Under a drone's motor, wires lie close to the lower end of the turning shaft. Something must keep them apart.

- Datum: the flat ring on the motor's underside, 41 mm outside and 29 mm inside, on the shaft's axis.
- The shaft's end, 16 mm across, turns at up to 4,500 rpm. It stops 1 mm above that ring's level.
- The motor's seat leaves 0.3 mm below the ring.
- Wires may rest against the part from below; they don't press hard.
- Water from the bearing's room has to drain.
- It must come off when bearings are changed, and a new one goes on without tools.
- Up to the warmth of a working motor. 3,000 a year.

With only 0.3 mm under the ring there is no room for screws or a moulded lid. A disc of self-adhesive polyester sheet, 0.25 mm thick, fits and is stiff enough to hold loose wires off the shaft, which turns 1 mm above it.

I make it 38 mm across. It then sticks on a band 4.5 mm wide round the 29 mm opening, and stays 1.5 mm inside the ring's edge so that it can't foul the motor's seat. A 4 mm hole in the middle lets water out. For new bearings it is peeled off and thrown away. The shape is a disc with a hole, so a steel-rule die cuts it from the roll.

CAD program (CadQuery, mm):

```python
"""Lead guard. Self-adhesive; keeps the leads off the turning foot of the shaft, and peels off for a change of bearings.
z = 0 is its underside; the upper face, at z = GUARD_T, sticks to the motor's ring."""

import cadquery as cq

GUARD_D, GUARD_T, GUARD_DRAIN = 38, 0.25, 4

result = cq.Workplane("XY").circle(GUARD_D / 2).circle(GUARD_DRAIN / 2).extrude(GUARD_T)
```
